A prosthetic thumb swings by hand about a 7 mm shaft, and this part holds that shaft on the palm frame. With x from the wrist, y toward the thumb and z out of the back, the shaft runs along x at y = 34, z = -13; its 17 mm disc, with a 0.4 mm fillet at the shaft, bears at x = 26.2 and a clip closes it at x = 20.5. The frame's rail is flat at z = -9, from y = 11.5 to 17.5, with M3 threads at x = 23.5 and 38.5 and 2 mm dowels at x = 34.2 and 42.8, all at y = 14.5. A sprung plunger of 6.5 mm, whose tail lies 15.5 mm from the shaft's centre and draws back 1.5 mm, slides along y at x = 29.6 into notches in the disc; its spring, 4.7 mm across and 11.7 mm long when fitted, begins 9.75 mm from the shaft's centre. A 2 mm pin at y = 36, z = -7.1 must end the swing. The thumb's tip, about 90 mm away, can be pushed with 36 N. Its sleeved lead, 2.5 mm thick, passes at (35.3, 19.6). We build 200 a year.

Shaft, plunger and stop pin must keep their places to one another, so one milled piece of 7075-T6 holds all three. Hard anodising protects the bores in which steel turns and slides.

An 8 mm thick foot lies along the rail. Two M3 screws clamp it and two dowels take the twist. From it an arm 9 mm high and 5.7 mm thick reaches out to the shaft. A push of 36 N at 90 mm bends it with 3.2 N m, about 3,240 / 49 = 66 MPa.

The plunger's bore runs into a boss beside the arm and steps down to 5 mm, where the spring finds its floor; the last millimetre of metal closes it. The stop pin sits in a blind hole and projects 2 mm from the face. A small lug has a 2.5 mm hole that breaks through its edge, for the lead to snap in from the side. The plain hole leaves a mouth only 1.2 mm wide, less than half the lead's 2.5 mm, with sharp lips. So both lips are rounded by 0.2 mm, which also opens the mouth to 1.9 mm.

The model, in CadQuery:

```python
"""Thumb bracket."""

import math
import cadquery as cq

FAR = 200
PLAY = 0.05
M3 = 3
CLEAR = {M3: 3.4}
FRAME_BOTTOM = -9
RAIL_IN = 11.5
RAIL_OUT = 17.5
RAIL_Y = (RAIL_IN + RAIL_OUT) / 2
DOWEL_D = 2
DOWEL_LENGTH = 6
BRACKET_SCREWS = [(23.5, RAIL_Y), (38.5, RAIL_Y)]
BRACKET_DOWELS = [(34.2, RAIL_Y), (42.8, RAIL_Y)]
DOWEL_SLIP_D = DOWEL_D + PLAY
DOWEL_DEPTH = 4
THUMB_PIVOT = (37, 34, -13)
YOKE_DISC = (-10.8, -6.3)
YOKE_SHAFT_D = 7
YOKE_FILLET = 0.4
BRACKET_X, BRACKET_STEP, BRACKET_BOSS_R, BRACKET_HEAD_R, BRACKET_FOOT = (20.5, THUMB_PIVOT[0] + YOKE_DISC[0]), 23, 5, 8.5, 45
BRACKET_ARM_Z, BRACKET_FOOT_Z, BRACKET_HUB_D = -18, -17, 13
STOP_R = 6.2
STOP_PIN = 289
STOP_REACH = 2
PLUNGER_X, PLUNGER_D, PLUNGER_SPAN, PLUNGER_TRAVEL, PLUNGER_BOSS_END = 29.6, 6.5, (8.75, 15.5), 1.5, 33.8
LEAD_KEEP, LEAD_KEEP_D, LEAD_LUG, LEAD_LIP_R = (35.3, 19.6), 2.5, (36.4, 22), 0.2  # the thumb's sleeved lead snaps into this open hole of the bracket, past rounded lips
SPRING_FITTED = 11.7
SPRING_SEAT = 9.75
SPRING_ROOM_D = 5


def around_x(angle, radius=1.0):
    """A vector square to x, turned from the thumb's side toward the palm."""
    return cq.Vector(0, math.cos(math.radians(angle)), -math.sin(math.radians(angle))) * radius


def slab(xs, ys, zs):
    """A box between two corners."""
    (x0, x1), (y0, y1), (z0, z1) = xs, ys, zs
    return cq.Workplane("XY").box(x1 - x0, y1 - y0, z1 - z0, centered=False).translate((x0, y0, z0))


def stop_pin_tip():
    return cq.Vector(BRACKET_X[1] + STOP_REACH, *THUMB_PIVOT[1:]) + around_x(STOP_PIN, STOP_R)


(rear, face), (_, y, z) = BRACKET_X, THUMB_PIVOT

head_limit = (
    slab((rear, face), (y - FAR, y + BRACKET_BOSS_R), (z - BRACKET_BOSS_R, z + FAR))
    .edges("|X and >Y and <Z")
    .fillet(BRACKET_BOSS_R)
)
bracket = (
    cq.Workplane("YZ", origin=(rear, y, z))
    .circle(BRACKET_HEAD_R)
    .extrude(face - rear)
    .intersect(head_limit)
    .union(slab((rear, face), (RAIL_OUT, y), (BRACKET_ARM_Z, FRAME_BOTTOM)))
    .union(cq.Workplane("YZ", origin=(face, y, z)).circle(BRACKET_HUB_D / 2).extrude(BRACKET_STEP - face))
    .union(slab((rear, BRACKET_FOOT), (RAIL_IN, RAIL_OUT), (BRACKET_FOOT_Z, FRAME_BOTTOM)))
    .union(slab((face, PLUNGER_BOSS_END), (RAIL_IN, y - PLUNGER_SPAN[0]), (BRACKET_FOOT_Z, FRAME_BOTTOM)))
    .union(slab((face, LEAD_LUG[0]), (RAIL_IN, LEAD_LUG[1]), (BRACKET_FOOT_Z, FRAME_BOTTOM)))
)

# yoke shaft
bracket = (
    bracket.cut(cq.Workplane("YZ", origin=(rear, y, z)).circle(YOKE_SHAFT_D / 2).extrude(face - rear))
    .edges(cq.selectors.BoxSelector((face - 0.1, y - 4, z - 4), (face + 0.1, y + 4, z + 4), boundingbox=True))
    .chamfer(YOKE_FILLET)
)

# plunger, its spring and the stop pin
plunger = cq.Workplane("XZ", origin=(PLUNGER_X, y, z))
bracket = (
    bracket.cut(plunger.circle(PLUNGER_D / 2).extrude(PLUNGER_SPAN[1] + PLUNGER_TRAVEL + 0.5))
    .cut(cq.Workplane("XZ", origin=(PLUNGER_X, y, z)).circle(SPRING_ROOM_D / 2).extrude(SPRING_SEAT + SPRING_FITTED))
    .cut(cq.Workplane("YZ", origin=stop_pin_tip().toTuple()).circle(DOWEL_D / 2).extrude(-(DOWEL_LENGTH + 0.5)))
)

# screws and lead keep
foot_height = FRAME_BOTTOM - BRACKET_FOOT_Z
bracket = (
    bracket.cut(
        cq.Workplane("XY", origin=(0, 0, BRACKET_FOOT_Z))
        .pushPoints(BRACKET_SCREWS)
        .circle(CLEAR[M3] / 2)
        .extrude(foot_height)
    )
    .cut(
        cq.Workplane("XY", origin=(*LEAD_KEEP, BRACKET_FOOT_Z))
        .circle(LEAD_KEEP_D / 2)
        .extrude(foot_height)
    )
    .edges("|Z")
    .edges(
        cq.selectors.BoxSelector(
            (LEAD_LUG[0] - 0.01, LEAD_KEEP[1] - LEAD_KEEP_D / 2, BRACKET_FOOT_Z),
            (LEAD_LUG[0] + 0.01, LEAD_KEEP[1] + LEAD_KEEP_D / 2, FRAME_BOTTOM),
        )
    )
    .fillet(LEAD_LIP_R)  # opens the mouth to 1.9
)

# dowels
bracket = bracket.cut(
    cq.Workplane("XY", origin=(0, 0, FRAME_BOTTOM))
    .pushPoints(BRACKET_DOWELS)
    .circle(DOWEL_SLIP_D / 2)
    .extrude(-DOWEL_DEPTH)
)

result = bracket
```
